When a child forces a toy robot's head, a clutch on the neck drive's 2 mm steel axle has to click over at about 20 mN m, and this part is its fixed side, turning with the axle. A loose pinion is pressed against it by a 5 N spring; the pinion's end face, our datum, carries six radial ridges with 45 degree flanks, 0.7 mm high, from 2 to 3.2 mm radius, and the plain axle ends 4.5 mm beyond that face. A lug on the neck gear sweeps past 5.6 mm from the axle's centre, and 100,000 pieces are needed a year.

The hub has to grip a plain axle and let ridges slide out of its face many times, so I mould it in acetal, which is slippery and tough.

Six grooves with 45 degree flanks match the ridges. At a mean radius of 2.6 mm, 5 N gives 5 x 2.6 x tan(45° + 11°) = 19 mN m, with friction taken at 0.2. The grooves run out to 3.9 mm radius, so the ridges never touch their outer ends. At the inner ends the ridges start flat at 2 mm. In grooves that start there too, a ridge that turns as it climbs digs up to 0.08 mm into the hub's core, and the clutch binds instead of slipping at 19 mN m. So the grooves start at 1.7 mm; the core's corners then lie at √(1.7² + 0.83²) = 1.89 mm, 0.11 mm inside the ridges. They are 0.73 mm deep in a flange 2.2 mm thick, which leaves about 1.5 mm behind them.

The flange is 8.6 mm across and clears the passing lug by 1.3 mm. Behind it a 5 mm sleeve lengthens the bore to 4.5 mm, level with the axle's end. The bore is 1.94 mm, so it presses on with 0.06 mm of interference. That grip must exceed both the slipping torque and the spring's push, and is to be tested.

The part in build123d (millimetres):

```python
"""Clutch hub, along the axle's z axis. The pinion's end face, the datum, lies at z = 256, and the hub stands above it."""

import math
from build123d import *

DRAFT = 1.0


def lay(axis, level, u, v):
    """The point (u, v) of an outline seen along axis: u, v are y, z along X; x, z along Y; x, y along Z."""
    return Vector({"X": (level, u, v), "Y": (u, level, v), "Z": (u, v, level)}[axis])


def shifted(points, by):
    """The corners of an outline moved outward by a distance."""
    count, out = len(points), []
    hand = math.copysign(1, sum(p[0] * q[1] - q[0] * p[1] for p, q in zip(points, [*points[1:], points[0]])))
    for k, p in enumerate(points):
        a, b = ((Vector(q[:2]) - Vector(o[:2])).normalized() for o, q in ((points[k - 1], p), (p, points[(k + 1) % count])))
        move = Vector(a.Y + b.Y, -a.X - b.X) * (hand * by / (1 + a.dot(b)))
        out.append((p[0] + move.X, p[1] + move.Y, *(max(r + by * hand * math.copysign(1, a.cross(b).Z), 0.15) for r in p[2:] if r)))
    return out


def rim(points, axis, level, smooth=False):
    """A closed wire through corners (u, v) or (u, v, radius); smooth: a spline through them."""
    spots = [lay(axis, level, *p[:2]) for p in points]
    if smooth:
        return Wire([Edge.make_spline(spots, periodic=True)])
    ends, edges = [], []
    for k, (p, here) in enumerate(zip(points, spots)):
        a, b = (spots[k - 1] - here).normalized(), (spots[(k + 1) % len(spots)] - here).normalized()
        half, r = math.radians(a.get_angle(b)) / 2, p[2] if len(p) > 2 else 0
        ends.append((here + a * r / math.tan(half), here + (a + b).normalized() * (r / math.sin(half) - r), here + b * r / math.tan(half)))
    for k, (start, middle, end) in enumerate(ends):
        edges.append(Edge.make_line(ends[k - 1][2], start))
        if (end - start).length > 1e-6:
            edges.append(Edge.make_three_point_arc(start, middle, end))
    return Wire(edges)


def prism(points, axis, root, tip, draft=DRAFT, smooth=False, true_at=None):
    """An outline drawn out along axis from root to tip, narrowing by its draft; it has its sizes at the tip, or at true_at."""
    if not draft:
        return Solid.extrude(Face(rim(points, axis, root, smooth)), lay(axis, tip - root, 0, 0))
    rate = math.copysign(1, tip - root) * math.tan(math.radians(draft))
    true_at = tip if true_at is None else true_at
    return Solid.make_loft([rim(shifted(points, (true_at - level) * rate), axis, level, smooth) for level in (root, tip)], ruled=True)


def peg(axis, at, root, tip, d, draft=DRAFT):
    """A round boss or cored hole along axis at (u, v): d across at its tip, wider by its draft at the root."""
    start, way = lay(axis, root, *at), lay(axis, tip - root, 0, 0)
    if not draft:
        return Solid.make_cylinder(d / 2, way.length, Plane(start, z_dir=way))
    return Solid.make_cone(d / 2 + way.length * math.tan(math.radians(draft)), d / 2, way.length, Plane(start, z_dir=way))


PIN_TIGHT = 1.94
NECK_GEAR_Z = 251.4
NECK_FACE = 4
CLUTCH_Z = NECK_GEAR_Z + NECK_FACE + 0.6
DOG = 0.8


def dogs(level, count=6, outer=3.9, inner=2):
    """Radial ridges with flanks at 45 degrees."""
    return [Rot(0, 0, 360 / count * k) * prism([(-DOG - 0.2, level - 0.2), (DOG + 0.2, level - 0.2), (0.1, level + DOG - 0.1), (-0.1, level + DOG - 0.1)], "X", inner, outer, 0) for k in range(count)]


with BuildPart() as hub:
    add([peg("Z", (0, 0), CLUTCH_Z, CLUTCH_Z + 2.2, 8.6, 0), peg("Z", (0, 0), CLUTCH_Z + 1, CLUTCH_Z + 4.5, 5)])
    add([*dogs(CLUTCH_Z + 0.03, inner=1.7), peg("Z", (0, 0), 250, 270, PIN_TIGHT, 0)], mode=Mode.SUBTRACT)  # the grooves start further in than the ridges, which turn as they climb

result = hub.part
```
